Join a tilt cylinder's rod to a forklift's chassis. The chassis offers a 20 mm plate with a bushed eye. The plate's edge is rounded about 30 from the eye's centre on the side from which the rod comes. A plastic cover lies level 35 below the eye's centre, on both sides of the plate. The pin is 25 mm across with 65.3 between its head and its circlip.

The rod's shoulder stands 80 from the pin's axis. Below it comes an M16 end, 26 long: first a relief of 4, 13 across, then 22 of thread. The rod must not unscrew in service, yet a fitter must be able to set and remove it.

The mast rocks through 6 degrees, so the joint swings a little all day. The greatest pull is 24 kN, with the cylinder at relief pressure. We need 300 a year, for indoor use.

A fork over the plate loads the pin in double shear and keeps the pull central. The block is 65 wide, which fills the pin's grip, and the slot is 23, so each jaw is 21 thick with 1.5 of side play.

Its section is 50 deep. Beside the pin, 1,050 mm² carries 24 kN at about 23 MPa; beyond the pin, 9.5 mm of steel holds against tearing at about 30. The slot goes 46 past the axis, well clear of the plate's rounded edge. Its corners have an 8.5 radius. The other way, the jaws end 22 past the axis: their corners swing 33.3 from it, and so clear the cover by at least 1.7.

The M16 thread goes right through into the slot, so the rod screws home on its shoulder with 8 mm to spare. An M6 set screw from the side, 65 from the pin, locks it. The screw has a brass tip, which spares the rod's thread, so that the rod still comes out.

S355 flat bar is sawn to length; then the jaws are milled and the holes drilled and tapped. No forging is worth its die at 300 a year.

CAD program (build123d, mm):

```python
"""Clevis."""

from build123d import *

TILT_D = 65
JAW_GAP = 23
JAW_DEPTH = 46
CLEVIS_L = 80
CLEVIS_H = 50
ROD_LOCK_Z = 65
ROD_LOCK_L = 22


def outline(points, inset=0):
    """A closed outline; a third number rounds that corner."""
    with BuildSketch() as sketch:
        Polygon(*[p[:2] for p in points], align=None)
        for x, y, radius in (p for p in points if len(p) > 2):
            fillet(sketch.vertices().sort_by_distance((x, y, 0))[0], radius)
        if inset:
            offset(amount=-inset, kind=Kind.INTERSECTION)
    face = sketch.face()
    return face if face.normal_at().Z > 0 else -face


def span(x0, x1, y0, y1, radius=0):
    return outline([(x, y, radius)[: 3 if radius else 2] for x, y in ((x0, y0), (x1, y0), (x1, y1), (x0, y1))])


def holes(d, places, depth=None):
    """Through holes along z, or holes of that depth about each place."""
    with Locations(*places):
        Cylinder(d / 2, depth or 1000, mode=Mode.SUBTRACT)


def block(x0, x1, y0, y1, z0, z1, mode=Mode.ADD):
    with Locations(((x0 + x1) / 2, (y0 + y1) / 2, (z0 + z1) / 2)):
        Box(abs(x1 - x0), abs(y1 - y0), abs(z1 - z0), mode=mode)


def aim(at, way, across=None):
    """The place at a point with its z along way."""
    return Plane(at, x_dir=across or ((0, 1, 0) if way[0] else (1, 0, 0)), z_dir=way).location


ROD_LOCK = aim((TILT_D / 2, 0, ROD_LOCK_Z), (1, 0, 0))


def jaws(depth):
    """The slot that goes over a lug, and the hole for its pin."""
    extrude(Plane.XZ * span(-JAW_GAP / 2, JAW_GAP / 2, -60, depth, 8.5), 50, both=True, mode=Mode.SUBTRACT)
    holes(25, [aim((0, 0, 0), (1, 0, 0))])


with BuildPart() as part:
    block(-TILT_D / 2, TILT_D / 2, -CLEVIS_H / 2, CLEVIS_H / 2, -22, CLEVIS_L)
    jaws(JAW_DEPTH)
    holes(16, [(0, 0, CLEVIS_L)], 2 * (CLEVIS_L - JAW_DEPTH) + 2)
    holes(5, [ROD_LOCK], TILT_D)  # its set screw keeps the rod from unscrewing
    holes(6, [ROD_LOCK], 2 * ROD_LOCK_L)

result = part.part
```
